The electronics at the centre of a camera drone need a light cover that takes knocks and lets satellite signals through. Heights count from the arms' mid-plane, radii from the craft's axis. Two 195 mm round plates have their outer faces at heights of 7 mm above and below. Eight 10 mm square arms leave every 45 degrees, with thin wires up to about 9 mm off their middles. Motor leads bend at 90 mm radius, 25 mm up. A 54 mm square receiver board ends at 71 mm, with a cable looping to 76 mm. Four M3 posts end at 37 mm height on a 63 mm radius, 67.5 and 112.5 degrees to either side of ahead, and take 9 mm washers. The cover must lift off for service. One goes on each craft, 100 a year.

Metal would blind the satellite receiver, and polycarbonate dents where a brittle plastic cracks. At 100 a year one raised forming tool is enough: 2 mm sheet is drawn over it and ends at about 1.4 mm.

The skirt has a 99 mm inside radius at the rim and leans in 3 degrees, so it releases from the tool and stands just outside the plates. Its 28 mm shoulder helps the sheet to draw evenly, clears the motor leads by 2.5 mm or more, and leaves the deck flat to 70 mm radius, beyond the washers at 67.5. The deck's inside rests on the posts at 37 mm. The receiver stands higher, so an eight-sided turret rises to 80 mm inside, tapering from 56 to 52 mm at its corners; the posts stand opposite its flats. Eight notches, 22 mm wide and open below, pass the arms and wires with 1 mm over each arm.

The part in CadQuery (millimetres):

```python
"""Dome."""

import math
import cadquery as cq

ARMS = range(1, 9)  # numbered clockwise from above
SHEET = 2
M3_HOLE = 3.4
TUBE = 10
HUB_FACE = TUBE / 2 + SHEET
POST_R, POST_ANGLES, POST_LENGTH = 63, (67.5, 112.5, 247.5, 292.5), 30
DOME_R, DOME_WALL, DOME_DRAFT, DOME_SHOULDER = 99, 1.4, 3, 28
DOME_DECK = HUB_FACE + POST_LENGTH
TURRET_R, TURRET_TOP_R, TURRET_TOP, TURRET_CORNER, TURRET_EDGE = 56, 52, 80, 5, 3
NOTCH_WIDTH, NOTCH_TOP = 22, 6


def polar(radius, angle):
    return radius * math.cos(math.radians(angle)), radius * math.sin(math.radians(angle))


POSTS = [polar(POST_R, angle) for angle in POST_ANGLES]


def dome_body(skin, below=0):
    """The dome as a solid, skin outside its tool, and running on below its rim."""
    lean = math.tan(math.radians(DOME_DRAFT))
    rim, deck, top = -HUB_FACE - below, DOME_DECK + skin, TURRET_TOP + skin
    body = (
        cq.Workplane("XZ")
        .polyline([(0, rim), (DOME_R + skin + below * lean, rim), (DOME_R + skin - (deck + HUB_FACE) * lean, deck), (0, deck)])
        .close()
        .revolve(360, (0, 0), (0, 1))
        .faces(">Z")
        .edges()
        .fillet(DOME_SHOULDER + skin)
    )
    sections = [
        cq.Sketch()
        .regularPolygon(radius + skin * 1.08, len(ARMS))
        .vertices()
        .fillet(TURRET_CORNER + skin)
        .moved(cq.Location((0, 0, z)))
        for z, radius in ((deck, TURRET_R), (top, TURRET_TOP_R))
    ]
    turret = cq.Workplane("XY").placeSketch(*sections).loft(ruled=True)
    body = body.union(turret).faces(">Z").edges().fillet(TURRET_EDGE + skin)
    return (
        body.edges()
        .filter(lambda e: abs(e.Center().z - deck) < 0.01 and math.hypot(e.startPoint().x, e.startPoint().y) < POST_R)
        .fillet(TURRET_EDGE - skin)
    )


outside, inside = dome_body(DOME_WALL), dome_body(0, 1)

# for an arm and the wires beside it
notches = (
    cq.Workplane("XY", origin=(0, 0, NOTCH_TOP))
    .polarArray(DOME_R, 0, 360, len(ARMS))
    .rect(TUBE, NOTCH_WIDTH)
    .extrude(-2 * TUBE)
)
holes = cq.Workplane("XY").pushPoints(POSTS).circle(M3_HOLE / 2).extrude(TURRET_TOP)

result = outside.cut(inside).cut(notches).cut(holes)
```
